One plate carries the complete sideways drive of a small gantry, so that it can be built on a bench and then fitted in a steel tower. Datum: x from the middle, y back from the belt's centre line, z from the mounting face.

- Tower wall at y -46.8, with M4 studs at x -90, -25, 40, 105, z -25; an earth stud at (136, -25) stays free.
- Rear cover at y 60, with M3 screws at x ±140, z 12.
- NEMA 17 motor hung below at (-126, 0).
- Rod blocks, 14 x 84, with inner faces at x ±150; M4 from below at (±157, ±30).
- Idler slide: M3 locks at (92, 15) and (132, 15); a nut under (134, 0) moves 5.
- Home switch: M3 at (-121, -32 ±3.5).
- Lead holes: 14 at (-136, -31), 25 at (48, 37).
- Belt screws, reached from behind: x -104.5 and -93.5, z 12.75.
- Load: front rod 241 N down, rear rod 191 N up.
- 300 yearly.

All interfaces lie on three faces: the wall, a level shelf and the rear cover. One bent sheet gives all three, so I cut 2 mm steel by laser, bend it twice and blacken it. The shelf is 328 mm wide, level with the rod blocks' outer faces.

The front flange goes down to the studs and the rear one up to the cover, and both stiffen the shelf. The rods' loads try to lift its rear edge: (191 x 77 - 241 x 17) / 107 is about 99 N. The two cover screws take that, so the front bend needn't hold it alone.

A close 4.2 mm hole on the first stud and a slot of the same height on the last one locate the plate. The two middle holes are 5.5 mm, so they don't fight them. A corner is cut out round the earth stud. The idler's nut moves in an 8 mm slot, and two 6 mm holes in the rear flange let a key through to the belt screws.

The model, in CadQuery:

```python
"""Drive plate. Here the belt's centre line lies at y 294, and the mounting face, the shelf's top, at z 104."""

import cadquery as cq

M3_CLEAR, M4_CLEAR, M5_CLEAR = 3.4, 4.5, 5.5
CLINCH_HOLE = 4.2  # self-clinching M3 nuts and standoffs
M4_CLOSE = 4.2
DEPTH = 355
SKIN = 1.2
WALL_Y = 246
COVER_T = 1
BACK_Y = DEPTH - COVER_T
EARTH_X = 136
IDLER_L = 9.5
MOTOR_HOLES = 31
PILOT_SEAT = 22.3
GRIP_SCREWS = 11
SENSOR_HOLES = 7
SENSOR_BACK = 12.5
HOME_DEPTH = 5.5  # of a flag in its switch when the axis meets its buffer; the beam lies 4 deep
ARM_X = -91
X_RANGE = (-3, 209)
PLATE_T, SHELF_Z, PLATE_LOW, PLATE_BACK_Z = 2, 104, 71, 126
STUD_X, STUD_Z = (-90, -25, 40, 105), 79
TIE_X, TIE_Z, ACCESS_D = (-140, 140), 116, 6
X_ROD_FREE = 300
X_ROD_GAP = 60
X_BELT_Y = 294
ROD_BLOCK = (14, 84, 44)
SHELF_HALF = X_ROD_FREE / 2 + ROD_BLOCK[0]
X_MOTOR_X, X_SPAN = -126, 260
X_IDLER_X = X_MOTOR_X + X_SPAN
POST = (8, 3.2, 6)
X_BELT_Z = SHELF_Z + PLATE_T + POST[2] + IDLER_L / 2
CLAMP_X = -8
FLAG_X = -10
FLAG_Y = 262
FLAG_W = 20
X_SENSOR_X = ARM_X + FLAG_X - FLAG_W / 2 + X_RANGE[0] + HOME_DEPTH
LOCK_X = (92, 132)
LOCK_Y = X_BELT_Y + 15
SLIDE_TRAVEL = 5
LOOP_Y = 342
GROMMET, WIDE_GROMMET = (14, 11), (25, 21)  # hole and bore: they pass the plugs of finished leads
GROMMETS = [(-136, FLAG_Y + 1), (48, LOOP_Y - 11)]


def grid(size, at=(0, 0)):
    """The four corners of a hole pattern."""
    return [(at[0] + i * size[0] / 2, at[1] + j * size[1] / 2) for j in (-1, 1) for i in (-1, 1)]


def pair(gap):
    return (-gap / 2, gap / 2)


def across(y):
    """The upright plane at y, with x and z as its coordinates; its normal points to the front."""
    return cq.Workplane("XZ", origin=(0, y, 0))


def level(z):
    return cq.Workplane("XY", origin=(0, 0, z))


TIE_NUTS = [(x, TIE_Z) for x in TIE_X]
PLATE_STUDS = [(x, STUD_Z) for x in STUD_X]
ROD_BLOCK_SCREWS = grid((2 * SHELF_HALF - ROD_BLOCK[0], X_ROD_GAP), (0, X_BELT_Y))
X_MOTOR_SCREWS = grid((MOTOR_HOLES, MOTOR_HOLES), (X_MOTOR_X, X_BELT_Y))
X_SENSOR_SCREWS = [(X_SENSOR_X - SENSOR_BACK, FLAG_Y + y) for y in pair(SENSOR_HOLES)]
LOCKS = [(x, LOCK_Y) for x in LOCK_X]

front, t = WALL_Y + SKIN, PLATE_T

# shelf, with flanges to the wall and to the rear cover
plate = (
    cq.Workplane("YZ")
    .moveTo(front, PLATE_LOW)
    .lineTo(front, SHELF_Z - 2 * t)
    .tangentArcPoint((2 * t, 2 * t))
    .lineTo(BACK_Y - 2 * t, SHELF_Z)
    .tangentArcPoint((t, t))
    .lineTo(BACK_Y - t, PLATE_BACK_Z)
    .lineTo(BACK_Y, PLATE_BACK_Z)
    .lineTo(BACK_Y, SHELF_Z + t)
    .tangentArcPoint((-2 * t, -2 * t))
    .lineTo(front + 2 * t, SHELF_Z - t)
    .tangentArcPoint((-t, -t))
    .lineTo(front + t, PLATE_LOW)
    .close()
    .extrude(SHELF_HALF, both=True)
)

plate = (
    plate.copyWorkplane(level(SHELF_Z))
    .pushPoints([(X_MOTOR_X, X_BELT_Y)]).hole(PILOT_SEAT, t)
    .pushPoints(X_MOTOR_SCREWS + X_SENSOR_SCREWS).hole(M3_CLEAR, t)
    .pushPoints(ROD_BLOCK_SCREWS).hole(M4_CLEAR, t)
    .pushPoints(LOCKS).hole(CLINCH_HOLE, t)
    .pushPoints(GROMMETS[:1]).hole(GROMMET[0], t)
    .pushPoints(GROMMETS[1:]).hole(WIDE_GROMMET[0], t)
    # for the nut under the idler
    .pushPoints([(X_IDLER_X, X_BELT_Y)])
    .slot2D(SLIDE_TRAVEL + POST[0], POST[0])
    .cutBlind(-t)
)

# a close hole and a slot locate the plate on the outer studs
plate = (
    plate.copyWorkplane(across(front))
    .pushPoints(PLATE_STUDS[:1]).hole(M4_CLOSE, t)
    .pushPoints(PLATE_STUDS[1:-1]).hole(M5_CLEAR, t)
    .pushPoints(PLATE_STUDS[-1:])
    .slot2D(M5_CLEAR, M4_CLOSE)
    .cutBlind(-t)
    # leaves the earth stud free
    .moveTo(EARTH_X - 14, PLATE_LOW)
    .rect(SHELF_HALF - (EARTH_X - 14), STUD_Z + 9 - PLATE_LOW, centered=False)
    .cutBlind(-t)
)

plate = (
    plate.copyWorkplane(across(BACK_Y - t))
    .pushPoints(TIE_NUTS).hole(CLINCH_HOLE, t)
    # to the belt's grub screws, with the arm at home
    .pushPoints([(ARM_X + CLAMP_X + x, X_BELT_Z) for x in pair(GRIP_SCREWS)]).hole(ACCESS_D, t)
)

result = plate
```
